Core of an SC fibre plug; 400,000 a year. Distances run back from the plug's front face.
- Adapter: a sleeve holder enters a 4.8-4.9 mm bore from -0.4 to 4.7. Hooks catch faces at 5.0, 6.7 across, through openings 4.1 high.
- Sliding shell: guide 5.55 wide x 5.6 high to 7.2, widening to 7.2 at 8.0 and 7.5 at 12.5. Its side windows, 4.1 high, run from 2.0 to 10.0. This part must stop it at home and after 2 mm of rearward slide.
- Ferrule 2.499 across. Its hexagon flange, 4.0 over flats and 4.4 over corners, rests at 5.8, is 3.2 long, can slide 0.8 back, floats 0.1 a side and mustn't turn.
- Metal rear body, pushed in from behind: 4.6 across from 9.8. Ribs 6.2 across and 3.0 high must lock with rear faces at 17.3. Keys 3.2 wide and 5.4 high, with front corners rounded to 0.9, run from 9.8 to 19.5.
- Loads: 109 N rearward on the ribs; or 100 N against the shell.
- Damp air, V0.

A 5.4 mm square nose slides in the shell's guide, and its 4.8 mm bore leaves walls of 0.3 mm. Unfilled V0 PA6 flows into them. The mould has two halves and a core from each end.

Ridges at 4 to 5 mm take the hooks and stop the shell's slide. Two lugs, 8.0 mm wide with rear faces at 10.0, stop it at home. They are arched, as the shell's sides bow when it snaps over them.

A wall from 5.0 to 5.8 with a 3 mm hole stops the flange, and a hexagon pocket 4.2 mm over flats keeps it from turning.

Behind, a slit 3.4 mm wide at its front lets the cheeks spread over the rear body's ribs, which drop into slots. Bars 2.2 mm long hold them: 109 N on 4.4 mm² is 25 MPa. The cheeks widen in steps to 7.3 mm and stay clear of the shell when it is pulled back. The gate sits in a 0.3 mm recess, so its stub can't rub.

CAD program (CadQuery, mm):

```python
"""Inner housing."""

from math import cos, radians, sin, tan
import cadquery as cq

RIDGE_W, RIDGE_H, RIDGE_L, CATCH_Z = 6.7, 3.85, 1, 5  # the hook drops behind the ridge
NOSE_BORE, NOSE_Z = 4.8, -0.4  # takes the adapter's sleeve holder
FERRULE_TRAVEL = 0.8
DRAFT = 0.5  # degrees, on the rear bore and the slit
LEAN = tan(radians(DRAFT))
EDGE = 0.1  # room ahead of the ribs, and what the lugs' arch trims off
FLANGE_Z, FLANGE_AF, FLANGE_D, FLANGE_L = 5.8, 4, 4.4, 3.2  # a hexagon with round corners
SPRING_Z = FLANGE_Z + FLANGE_L
BODY_Z = SPRING_Z + FERRULE_TRAVEL
BODY_D = 4.6
RIB_H = 3
RIB_Z = (5.5, 7.1, 7.5)
GUIDE_W = 3.2  # keys that run in the slit, and stop at its end
NECK_START = 9.7
INNER_W, INNER_H, INNER_CORNER, INNER_END = 5.4, 5.4, 1, BODY_Z + NECK_START
LUG_W, LUG_H, LUG_ARCH, LUG_Z = 8, 3.6, 7, (7.1, 9.2, 10)  # foot, crest and rear face
PEEP_H, PEEP_L = 1.7, 1.8  # the square hole in each lug
INNER_BORE, WALL_HOLE, NOSE_ROOT, FLOAT = BODY_D + 0.1, 3, 0.25, 0.2
CHEEKS = [(INNER_W, LUG_Z[1]), (6.6, LUG_Z[2]), (6.6, 12.2), (7.3, 14.6), (7.3, INNER_END)]  # (width, z), clear of the shell as it slides
SLIT_W, SLIT_Z, SLIT_CORNER, SLOT_CORNER = GUIDE_W + 0.2, BODY_Z - 0.2, 1, 0.2
GATE_Z, GATE_SINK, GATE_R = (CATCH_Z + FLANGE_Z) / 2, 0.3, 0.5  # a recess keeps the gate's vestige off the outer housing
THROAT_CORNER = 0.3


def octagon(w, h, corner, z):
    """The outline of a rectangle with cut corners, at height z."""
    half = [(w / 2 - corner, h / 2), (w / 2, h / 2 - corner), (w / 2, corner - h / 2), (w / 2 - corner, -h / 2)]
    points = half + [(-x, -y) for x, y in half]
    return cq.Wire.makePolygon([cq.Vector(x, y, z) for x, y in points], close=True)


def hexagon(across, z):
    """The outline of a hexagon with a corner on +x, at height z."""
    r = across / 2 / cos(radians(30))
    return cq.Wire.makePolygon(
        [cq.Vector(r * cos(radians(a)), r * sin(radians(a)), z) for a in range(0, 360, 60)],
        close=True,
    )


def turned(profile):
    """The solid of a (diameter, z) outline about z."""
    return (
        cq.Workplane("XZ")
        .polyline([(d / 2, z) for d, z in profile])
        .close()
        .revolve(360, (0, 0, 0), (0, 1, 0))
    )


def inner_cores():
    """The rooms in the inner housing before and behind the wall that stops the flange"""
    front = turned([(0, NOSE_Z), (NOSE_BORE, NOSE_Z), (NOSE_BORE, CATCH_Z - NOSE_ROOT), (NOSE_BORE - 2 * NOSE_ROOT, CATCH_Z), (WALL_HOLE, CATCH_Z), (WALL_HOLE, FLANGE_Z), (0, FLANGE_Z)])
    rear = turned([(0, FLANGE_Z), (FLANGE_D + FLOAT, FLANGE_Z), (FLANGE_D + FLOAT, SPRING_Z), (INNER_BORE, SLIT_Z), (INNER_BORE + 2 * LEAN * (INNER_END - BODY_Z), INNER_END), (0, INNER_END)])
    # hexagon that keeps the ferrule's flange from turning, with a funnel
    hexagons = [
        hexagon(across, z)
        for across, z in [(FLANGE_AF + FLOAT, FLANGE_Z), (FLANGE_AF + FLOAT, SPRING_Z - 0.5), (INNER_W, BODY_Z + 0.5), (INNER_W, INNER_END)]
    ]
    rear = rear.intersect(cq.Workplane(obj=cq.Solid.makeLoft(hexagons, True)))
    # slit, so that the cheeks spread over the rear body's ribs
    wide = SLIT_W / 2 + LEAN * (INNER_END - SLIT_Z)
    slit = (
        cq.Workplane("XZ", origin=(0, INNER_H / 2, 0))
        .polyline([(-SLIT_W / 2, SLIT_Z), (SLIT_W / 2, SLIT_Z), (wide, INNER_END), (-wide, INNER_END)])
        .close()
        .extrude(INNER_H)
        .edges("|Y")
        .edges("<Z")
        .fillet(SLIT_CORNER)
    )
    return [front, rear.union(slit)]


# lugs that the outer housing snaps over, arched as its sides bow
lug = [(INNER_W / 2, LUG_Z[0]), (LUG_W / 2 + EDGE, LUG_Z[1]), (LUG_W / 2 + EDGE, LUG_Z[2])]
housing = (
    cq.Workplane("XZ", origin=(0, LUG_H / 2, 0))
    .polyline(lug + [(-x, z) for x, z in lug[::-1]])
    .close()
    .extrude(LUG_H)
    .intersect(cq.Workplane("XY").ellipse(LUG_W / 2, LUG_ARCH).extrude(INNER_END))
)

# nose, cheeks and latch ridges
nose = (
    cq.Workplane("XY")
    .add(octagon(INNER_W, INNER_H, INNER_CORNER, NOSE_Z))
    .toPending()
    .extrude(LUG_Z[1] - NOSE_Z)
)
cheeks = cq.Solid.makeLoft(
    [octagon(w, INNER_H, INNER_CORNER if w == INNER_W else THROAT_CORNER, z) for w, z in CHEEKS],
    True,
)
ridges = cq.Workplane("XY", origin=(0, 0, CATCH_Z - RIDGE_L / 2)).box(RIDGE_W, RIDGE_H, RIDGE_L)
housing = housing.union(nose).union(cq.Workplane(obj=cheeks)).union(ridges)
for core in inner_cores():
    housing = housing.cut(core)

# holes in the lugs, the slots for the rear body's ribs, and the gate's recess
peep = cq.Workplane("XY", origin=(0, 0, LUG_Z[1] - PEEP_L / 2)).box(2 * LUG_W, PEEP_H, PEEP_L)
slot_l = RIB_Z[2] - RIB_Z[0] + EDGE
slots = (
    cq.Workplane("XY", origin=(0, 0, BODY_Z + RIB_Z[2] - slot_l / 2))
    .box(2 * LUG_W, RIB_H + 2 * SLOT_CORNER, slot_l)
    .edges("|X")
    .fillet(SLOT_CORNER)
)
gate = (
    cq.Workplane("YZ", origin=(-LUG_W, GATE_SINK - GATE_R - INNER_H / 2, GATE_Z))
    .circle(GATE_R)
    .extrude(2 * LUG_W)
)
housing = housing.cut(peep).cut(slots).cut(gate)

result = housing
```
